This part closes the left end of an awning housing and carries that end of the roller.

Datum: roller axis and the housing's end plane. Positions are forward / up.
- Spindle: two lugs, 18 mm diameter and 9 mm long, at 0 / ±26, with a 28 mm hub of the same length between them at 0 / 0; its shoulder seats 12 mm outside the end plane. A 3 mm tab reaches 33.3 mm forward and must be held from inside.
- Housing back: ports for #8 screws at -36.3 / 20.5 and 3.7 / -58.1.
- Front cover: ends 1 mm inside the plane. Its outline has a 63.5 mm radius about -15.5 / 0. A screw with a 6.35 × 14 mm shoulder and 11.5 mm head enters it at 21.5 / 44 and must come out with the cap in place.
- Room flange: 43.5 mm behind the axis.
- Load: 130 N, up and toward the coach.
- Sun, rain, road vibration. 30,000 a year.

Sun and a visible, domed shape point to ASA, injection moulded. The shell is 2.6 mm thick and 29 mm deep, drafted 3 degrees and parted at the rim, with no undercut. At the rim it stands 0.8 mm proud of the cover's 63.5 mm radius.

Inside, two sockets of 18.5 mm take the spindle's lugs with 0.5 mm of play. Ribs of 1.5 mm carry their load to the shell, and two ties run from the lower socket to the lower screw.

A boss 38.4 mm forward of the axis is level with the tab's inner face. A #10 screw with a 14.3 mm washer there overlaps the tab by 2 mm.

Both housing screws sit in 8.6 mm pockets open to the outside, on floors 3.5 mm from the rim. The shoulder screw's pocket floor is 13 mm out, so its head just meets the plastic as the shoulder seats on the cover. There is also a boss with a blind 4.7 mm hole inside. It is mirrored from the right cap, where it stows the roller's lock pin; in this cap it stays empty.

CAD program (CadQuery, mm):

```python
"""Left cap, drawn as a right cap and mirrored at the end, so that it runs outward toward -x.

x = 0 is the housing's end plane and y = 0 the room flange; forward is -y and up is +z.
The roller axis, the brief's datum, is at y = -43.5, z = 82 (AXLE).
"""

from math import atan2, cos, degrees, radians, sin, tan
import cadquery as cq


def polar(centre, radius, angle):
    return centre + cq.Vector(radius * cos(radians(angle)), radius * sin(radians(angle)))


def heading_of(start, end):
    return degrees(atan2(end.y - start.y, end.x - start.x))


SIDES = (1, -1)
NO10 = 4.8
NO10_PILOT = 3.8
NO8_CLEAR = 4.8
SHOULDER_L = 14
SHOULDER_D = 6.35
FRONT = cq.Vector(-28, 82)
FRONT_R = 63.5
BELLY_R = 120
BELLY_START = 220
BELLY = polar(FRONT, FRONT_R - BELLY_R, BELLY_START)
COVER_GAP = 1
COVER_PORT_R, COVER_PORTS = 57.5, ((130, -60), (226, -20))  # each port's angle, and the way it opens
COVER_PORT = polar(FRONT, COVER_PORT_R, COVER_PORTS[0][0])
AXLE = cq.Vector(-43.5, 82)
CAP_DEPTH, CAP_PROUD, CAP_DRAFT, CAP_ROUND = 29, 0.8, 3, 14
CROWN, CROWN_R = cq.Vector(-46, 80), 360
CAP_BACK_AT_RIM = [(-23, 160), (-16, 112), (0, 109.5), (0, 20), (-14, -12)]
CAP_BACK_AT_CROWN = [(-27, 160), (-16, 111), (-0.8, 108.8), (-9, 20), (-17, -12)]
CAP_BACK_RADII = (12, 5, 40)
CAP_SCREWS, CAP_POCKET, SHOULDER_POCKET = [cq.Vector(-7.2, 102.5), polar(BELLY, 113.2, 236.5)], 8.6, 13
CAP_T, BOSS_T, RIB_T, CAP_FLOOR, DRAFT = 2.6, 2, 1.5, 3.5, 0.7
SHOULDER_FLOOR = SHOULDER_L - COVER_GAP  # the head meets the cap as the shoulder seats on the cover
SEAT_X, SEAT_PLAY, TAB_SCREW = 12, 0.5, polar(AXLE, 38.4, 180)  # the spindle's seat
STOW = polar(AXLE, 46, 250)
STOW_D = 4.7
PLATE_T = 3
PLATE_D = 34
PLATE_X = SEAT_X - PLATE_T
LUG_D = 18
LUG_R = 26


def peg(centre, diameter, start, end, draft=0.0):
    """A round feature along x, which widens by its draft from start to end."""
    length = abs(end - start)
    plane = cq.Plane((start, centre.x, centre.y), (0, 1, 0), (end - start, 0, 0))
    if draft:
        solid = cq.Solid.makeCone(diameter / 2, diameter / 2 + length * tan(radians(draft)), length)
    else:
        solid = cq.Solid.makeCylinder(diameter / 2, length)
    return cq.Workplane(obj=solid.moved(cq.Location(plane)))


def cap_back(x, back, inset):
    """The outline at x that the cap's back is trimmed to."""
    points = [*back[::-1], (-BELLY_R, back[0][1]), (-BELLY_R, back[-1][1])]
    wire = cq.Wire.makePolygon([cq.Vector(x, y, z) for y, z in points], close=True)
    for (y, z), radius in zip(back[1:], CAP_BACK_RADII):
        corner = cq.Vector(x, y, z)
        vertex = min(wire.Vertices(), key=lambda v: (v.Center() - corner).Length)
        wire = wire.fillet2D(radius, [vertex])
    return wire.offset2D(-inset)[0] if inset else wire


def cap_body(inset):
    """The cap's outside or, with an inset, the room in it."""
    front_r = FRONT_R + CAP_PROUD - inset
    belly_r = BELLY_R + CAP_PROUD - inset
    start = polar(FRONT, front_r, 60)
    rim = (
        cq.Workplane("YZ")
        .moveTo(start.x, start.y)
        .threePointArc(polar(FRONT, front_r, (60 + BELLY_START) / 2), polar(FRONT, front_r, BELLY_START))
        .threePointArc(polar(BELLY, belly_r, BELLY_START + 27.5), polar(BELLY, belly_r, BELLY_START + 55))
        .lineTo(40, 100)
        .close()
        .val()
    )
    height = CAP_DEPTH + 1
    top = rim.offset2D(-height * tan(radians(CAP_DRAFT)), "intersection")[0].translate(cq.Vector(height, 0, 0))
    crown = (
        cq.Workplane("XY")
        .sphere(CROWN_R - inset)
        .rotate((0, 0, 0), (0, 0, 1), 180)
        .translate((CAP_DEPTH - CROWN_R, CROWN.x, CROWN.y))
    )
    body = (
        cq.Workplane(obj=cq.Solid.makeLoft([rim, top]))
        .intersect(crown)
        .faces("%SPHERE")
        .edges()
        .filter(lambda edge: edge.Center().y < 0)
        .fillet(CAP_ROUND - inset)
    )
    # the back is cut off, and scooped out at the top
    backs = [cap_back(0, CAP_BACK_AT_RIM, inset), cap_back(CAP_DEPTH + 1, CAP_BACK_AT_CROWN, inset)]
    return body.intersect(cq.Workplane(obj=cq.Solid.makeLoft(backs, True)))


def cap_pockets():
    """Centre, diameter, floor and screw hole of each pocket."""
    return [(COVER_PORT, SHOULDER_POCKET, SHOULDER_FLOOR, 6.8), *((screw, CAP_POCKET, CAP_FLOOR, NO8_CLEAR) for screw in CAP_SCREWS)]


def make_rib(start, angle):
    """A rib from start along its heading, which thickens towards the crown."""
    height = CAP_DEPTH - SEAT_X
    growth = 2 * height * tan(radians(DRAFT))
    heading = (0, cos(radians(angle)), sin(radians(angle)))
    return (
        cq.Workplane(cq.Plane((SEAT_X, start.x, start.y), heading, (1, 0, 0)))
        .center(FRONT_R / 2, 0)
        .rect(FRONT_R, RIB_T)
        .workplane(offset=height)
        .rect(FRONT_R + growth, RIB_T + growth)
        .loft()
    )


def make_right_cap():
    upper, lower = polar(AXLE, LUG_R, 90), polar(AXLE, LUG_R, 270)
    ribs = [(upper, heading_of(upper, CAP_SCREWS[0])), (upper, 90), (upper, 180), (polar(AXLE, PLATE_D / 2, 180), 180), (lower, 180), (lower, 0)]
    ribs += [(lower + cq.Vector(side * CAP_POCKET / 2, 0), heading_of(lower, CAP_SCREWS[1])) for side in SIDES]  # two ties take the roller's load to the lower screw
    cap = make_rib(*ribs[0])
    for start, angle in ribs[1:]:  # ribs, sockets and bosses
        cap = cap.union(make_rib(start, angle))
    for socket in (upper, lower):
        cap = cap.union(peg(socket, LUG_D + SEAT_PLAY + 2 * RIB_T, SEAT_X, CAP_DEPTH, DRAFT))
        cap = cap.cut(peg(socket, LUG_D + SEAT_PLAY, SEAT_X, CAP_DEPTH, -DRAFT))
    cap = cap.union(peg(TAB_SCREW, 2 * NO10, PLATE_X, CAP_DEPTH, DRAFT))
    cap = cap.cut(peg(TAB_SCREW, NO10_PILOT, PLATE_X, CAP_DEPTH, -0.5))
    cap = cap.union(peg(STOW, STOW_D + 2 * RIB_T, PLATE_X, CAP_DEPTH, DRAFT))
    cap = cap.cut(peg(STOW, STOW_D, PLATE_X, CAP_DEPTH))
    cap = cap.union(peg(COVER_PORT, SHOULDER_D + 2 * CAP_T, 0, SHOULDER_L, DRAFT))
    cap = cap.union(peg(COVER_PORT, SHOULDER_POCKET + 2 * BOSS_T, SHOULDER_FLOOR - CAP_T, CAP_DEPTH, DRAFT))
    for screw in CAP_SCREWS:
        cap = cap.union(peg(screw, CAP_POCKET + 2 * BOSS_T, 0, CAP_DEPTH, DRAFT))
    cap = cap.intersect(cap_body(CAP_T / 2))
    cap = cap.union(cap_body(0).cut(cap_body(CAP_T)))
    for centre, pocket, floor, hole in cap_pockets():
        cap = cap.cut(peg(centre, pocket, floor, CAP_DEPTH, DRAFT))
        cap = cap.cut(peg(centre, hole, floor, 0, DRAFT))
    return cap


result = make_right_cap().mirror("YZ")
```
